The fast input hub of a servo gearbox turns at 3,000 rpm in this housing, which also closes the first planetary stage and carries the motor adapter. All heights run from the joint with the ring gear toward the motor. The ring has a 70 H7 register, a 4 mm dowel standing out 5 mm at 40 mm radius, and eight M5 × 50 tie screws on an 80 mm circle. A seal carrier has a 47 mm rim from 0 to 8 mm and a 38 mm nose that reaches to -2 mm, and two 30 × 47 × 9 bearings with a 0.5 mm shim fill 8 to 26.5 mm. Planet pins sweep up to -2.5 mm. The adapter seats at 19 mm with a 68 mm bore and four M5 screws on an 80 mm circle, and covers the tie screws' heads. Seen from the motor with the output shaft up, and counted anticlockwise from the right, the dowel and one adapter screw lie at 15° and the first tie screw at 37.5°. Motor torque reaches 8.5 N m in a stop. Yearly need: 1,500, for dusty halls.

The hub must run true to the ring gear, and the motor side must come apart by hand. The housing is turned from 6061-T6, milled and anodised, with its seats masked. The adapter's spigot and the bearing bore are cut in one chucking, and the ring's spigot is then turned true to that bore.

One straight 46.995 mm bore takes the seal carrier and both bearings. They stack between a 2 mm lip at the ring end and a circlip groove at 26.5 mm, so no cover is needed. The 55 mm boss runs on to 31 mm to back up that groove.

A 69.99 mm spigot centres the ring. The dowel enters a radial slot, 4.03 × 5 mm and 6 mm deep, so it fixes only the angle and cannot fight the spigot. One adapter thread stands right over this slot, where a core hole 13.9 mm deep, for 11.5 mm of thread, would end 0.9 mm past the slot's floor. All four core holes are therefore 11.5 mm deep with a flat bottom, and a bottoming tap cuts them 10 mm deep, which leaves a 1.5 mm wall over the slot and still takes the 9 mm that the screw reaches in. The tie screws' heads, 5 mm high, lie in notches 6 mm deep, below the adapter's face. The adapter's spigot is 67.95 mm, loose enough to slide off.

CAD program (CadQuery, mm):

```python
"""Input housing."""

import cadquery as cq

BODY = 90
EDGE = 0.5  # lead-in on turned edges
SLIP = 0.03  # off a spigot
RING_SLIP = 0.01  # off the spigots that centre a ring gear on its sun and its carrier
HUB_BORE_GRIP = 0.005  # off the seat of the hub's thin bearings, K7
GROOVE_W = {1.0: 1.1, 1.2: 1.3, 1.5: 1.6, 1.75: 1.85}  # DIN 471 and 472, by the circlip's thickness
PITCH = {3: 0.5, 5: 0.8, 6: 1.0, 8: 1.0}
CLEARANCE = {5: 5.5, 6: 6.6}
DRILL_PAST = 1.5  # of flat-bottomed core hole under a thread: one stands over the dowel slot
SCREW = 5
SCREW_THREAD = 10
TIE_CIRCLE, TIE_COUNT = 80, 8
TIE_START = 180 / TIE_COUNT
NOTCH_W = 9.5
INPUT_NOTCH = 6
DOWEL_D = 4
DOWEL_IN = 5
DOWEL_SLOT_W, DOWEL_SLOT_L, DOWEL_SLOT_DEPTH = DOWEL_D + SLIP, 5, DOWEL_IN + 1  # in the face on the ring gear
INPUT_TURN = 15  # of this housing's hole pattern
HUB_BEARING = (30, 47, 9, 35.2)  # 6906-2RS C3
INPUT_BORE_CLIP = (49.5, 1.75, -4.4, -6.4)  # DIN 472 47
HUB_SHIM_T = 0.5
INPUT_L = 19
ROOM_D = 68
SPIGOT_D, SPIGOT_L = 70, 2  # into the ring gears
CARRIER_ROOM_D = 66
ADAPTER_SPIGOT_L = 3
ADAPTER_SLIP = 0.05
SEAL_RING_L = 8
SEAL_NOSE_D = 38
INPUT_BOSS_D, INPUT_BOSS_END, INPUT_ROOM = 55, 31, 14
HUB_BEARINGS_END = SEAL_RING_L + 2 * HUB_BEARING[2] + HUB_SHIM_T  # from the face on the ring gear

HUB_SEAT_D = HUB_BEARING[1] - HUB_BORE_GRIP

spigot_r = (SPIGOT_D - RING_SLIP) / 2
body_r = BODY / 2
adapter_r = (ROOM_D - ADAPTER_SLIP) / 2
adapter_end = INPUT_L + ADAPTER_SPIGOT_L
boss_r = INPUT_BOSS_D / 2
nose_r = (SEAL_NOSE_D + 1) / 2
seat_r = HUB_SEAT_D / 2

# The corners (r, z) of the turned steps, with a chamfer on each edge that stands out
INPUT_OUTSIDE = [
    (spigot_r - EDGE, -SPIGOT_L),
    (spigot_r, -SPIGOT_L + EDGE),
    (spigot_r, 0),
    (body_r - EDGE, 0),
    (body_r, EDGE),
    (body_r, INPUT_L - EDGE),
    (body_r - EDGE, INPUT_L),
    (adapter_r, INPUT_L),
    (adapter_r, adapter_end - EDGE),
    (adapter_r - EDGE, adapter_end),
    (boss_r, adapter_end),
    (boss_r, INPUT_BOSS_END - EDGE),
    (boss_r - EDGE, INPUT_BOSS_END),
]
INPUT_INSIDE = [
    (seat_r + EDGE, INPUT_BOSS_END),
    (seat_r, INPUT_BOSS_END - EDGE),
    (seat_r, 0),
    (nose_r + EDGE, 0),
    (nose_r, -EDGE),
    (nose_r, -SPIGOT_L + EDGE),
    (nose_r + EDGE, -SPIGOT_L),
]

housing = (
    cq.Workplane("XZ")
    .polyline(INPUT_OUTSIDE + INPUT_INSIDE)
    .close()
    .revolve(360, (0, 0, 0), (0, 1, 0))
)

# The groove of the circlip that lies against the hub bearings
clip_d, clip_t = INPUT_BORE_CLIP[:2]
groove_w = GROOVE_W[clip_t]
groove_start = HUB_BEARINGS_END + clip_t / 2 - groove_w / 2
housing = housing.cut(
    cq.Workplane("XY", origin=(0, 0, groove_start)).circle(clip_d / 2).extrude(groove_w)
)

# A ring-shaped pocket round the bearing boss, from its floor out through the ring gear's side
housing = housing.cut(
    cq.Workplane("XY", origin=(0, 0, INPUT_ROOM))
    .circle(CARRIER_ROOM_D / 2)
    .circle(INPUT_BOSS_D / 2)
    .extrude(-INPUT_L)
)

# Open seats for the heads of the tie screws, their holes, and the adapter's tapped holes
housing = (
    housing.copyWorkplane(cq.Workplane("XY", origin=(0, 0, INPUT_L)))
    .polarArray(TIE_CIRCLE / 2 + NOTCH_W / 2, TIE_START + INPUT_TURN, 360, TIE_COUNT)
    .slot2D(2 * NOTCH_W, NOTCH_W)
    .cutBlind(-INPUT_NOTCH)
    .polarArray(TIE_CIRCLE / 2, TIE_START + INPUT_TURN, 360, TIE_COUNT)
    .hole(CLEARANCE[SCREW])
    .polarArray(TIE_CIRCLE / 2, INPUT_TURN, 360, 4)
    .hole(SCREW, SCREW_THREAD)
    .polarArray(TIE_CIRCLE / 2, INPUT_TURN, 360, 4)
    .hole(SCREW - PITCH[SCREW], SCREW_THREAD + DRILL_PAST)
)

# Lies along the radius: the spigot alone centres the piece, and the dowel only clocks it.
housing = housing.cut(
    cq.Workplane("XY")
    .polarArray(TIE_CIRCLE / 2, INPUT_TURN, 360, 1)
    .slot2D(DOWEL_SLOT_L, DOWEL_SLOT_W)
    .extrude(DOWEL_SLOT_DEPTH)
)

result = housing
```
